The spine joins a finger trainer's upright to its rear stand and carries the forearm. Datum: the rear cradle rivet, 76 mm over the table; x along the plate toward the fingers, rising 10 degrees, then up, square to x, in mm.

- 3.2 mm rivets: cradle (0, 0) and (51, 0); wrist strap (109, 0); upright at x 128 and 138, heights -2 and 26; rear stand (-9.1, -22.6) and (-7.3, -12.7).
- Control box: two M3 screws from behind, at (88, 26.5) and (108, 26.5), with no room for nuts.
- A tie for the supply cord at (14, -16), through two holes 6 apart.
- A forearm strap, 50 wide, goes round the plate at x 51, held by the front cradle rivet; the heel must end behind it.

The forearm puts 20 N on it, 40 mm off its face. Balance matters too: the rest of the unit, about 570 g, has its centre 168 mm up and some 3 mm ahead of the front foot's edge, which lies 143 mm ahead of the datum, measured level. The whole must stand on a 5-degree slope. Indoor use, 60 a year.

Balance settles the material. The plate's own centre lies about 89 mm behind the front foot's edge, so its weight holds the unit down. In 3 mm steel it weighs about 170 g and brings the common centre 18 mm inside the edge and 151 mm up, where a 5-degree slope needs 13 mm. In aluminium it would weigh 58 g and leave 5 or 6 mm.

Galvanised sheet needs no paint on its faces; the cut edges stay bare. It is cut by laser, then drilled and tapped in a jig. Three millimetres also gives the M3 screws six threads, which does away with nuts.

The main strip is 161 x 40 mm, deep enough for the upright's rivets and the box screws. A heel 37 mm long drops 20 mm further at the rear to reach the stand's rivets. The forearm's twist of 0.8 N m causes only 7 MPa. The outline's corners have a 3 mm radius.

The model, in build123d:

```python
"""Spine: the origin is on the back face, at the rear end and mid-height of the main strip, 17 behind the datum and 12 above it.

x points to the fingers, y up and z to the hand. The places below count from the splint's own origin, on the motor shaft's axis, where the datum is (-200, 98).
But REAR_STAND_X is measured level from that origin, STAND_HOLES up from the table, and MOUNT_SCREWS from the box's middle, seen from behind.
"""

import math
from build123d import *

LEAN = 10  # the forearm slopes down to the elbow, because the rear stand sits higher on the frame
LIFT = 14  # the splint's origin over the table
SPINE_T = 3  # galvanised steel, tapped for the control box
RIVET_HOLE = 3.3
RIVET_PITCH = 10
RIVET_EDGE = 6
TIE_HOLE_PITCH = 6
UPRIGHT_X, UPRIGHT_W = -55, 46
UPRIGHT_LEFT = UPRIGHT_X - UPRIGHT_W / 2
SPINE_LEFT, SPINE_RIGHT, SPINE_TOP, SPINE_H, SPINE_R = -217, -56, 130, 40, 3
HEEL_L, HEEL_DROP, HEEL_SLANT = 37, 20, 5  # it reaches down to the rear stand
SPINE_Z, FOREARM_Z = SPINE_TOP - SPINE_H / 2, 98
SPINE_RIVETS = [(UPRIGHT_LEFT + RIVET_EDGE + i * RIVET_PITCH, SPINE_Z + k * (SPINE_H / 2 - RIVET_EDGE)) for i in (0, 1) for k in (-1, 1)]
SPINE_TIE = (-186, 82)
CRADLE_RIVETS_X = (-200, -149)  # the front one also holds the forearm strap
WRIST_X = -91
STAND_HOLES = (52, 52 + RIVET_PITCH)
REAR_STAND_X = -219
BOX_W = 46
BOX_X, BOX_Z = UPRIGHT_LEFT - 1 - BOX_W / 2, 131
MOUNT_SCREWS = [(-10, -6.5), (10, -6.5)]  # from inside, into the spine
MOUNT_SCREW_D = 3


def polar(radius, angle, centre=(0, 0)):
    return centre[0] + radius * math.cos(math.radians(angle)), centre[1] + radius * math.sin(math.radians(angle))


def turned(point, angle):
    return polar(point[1], angle + 90, polar(point[0], angle))


def seen_from(origin, points):
    return [(x - origin[0], y - origin[1]) for x, y in points]


def tie_holes(centre, angle):
    return [polar(k * TIE_HOLE_PITCH / 2, angle, centre) for k in (-1, 1)]


def stand_rivets(x):
    """A stand's two rivets, as x and z on the leaning frame."""
    return [turned((x, z - LIFT), -LEAN) for z in STAND_HOLES]


MOUNT_SCREWS_ON_SPINE = [(BOX_X - x, BOX_Z + y) for x, y in MOUNT_SCREWS]


def outline(*corners):
    """A polygon through (x, y, corner radius), anticlockwise."""
    with BuildSketch() as sketch:
        Polygon(*[c[:2] for c in corners], align=None)
        for x, y, radius in corners:
            if radius:
                fillet(sketch.vertices().sort_by_distance((x, y, 0))[0], radius)
    return sketch.sketch


holes = [*SPINE_RIVETS, *stand_rivets(REAR_STAND_X), *tie_holes(SPINE_TIE, 90), *[(x, FOREARM_Z) for x in (*CRADLE_RIVETS_X, WRIST_X)]]
length, half = SPINE_RIGHT - SPINE_LEFT, SPINE_H / 2
corners = [(0, -half - HEEL_DROP), (HEEL_L, -half - HEEL_DROP), (HEEL_L + HEEL_SLANT, -half), (length, -half), (length, half), (0, half)]
with BuildPart() as spine:
    with BuildSketch():
        add(outline(*[(*corner, SPINE_R) for corner in corners]))
        with Locations(*seen_from((SPINE_LEFT, SPINE_Z), holes)):
            Circle(RIVET_HOLE / 2, mode=Mode.SUBTRACT)
        with Locations(*seen_from((SPINE_LEFT, SPINE_Z), MOUNT_SCREWS_ON_SPINE)):
            Circle(MOUNT_SCREW_D / 2, mode=Mode.SUBTRACT)
    extrude(amount=SPINE_T)

result = spine.part
```
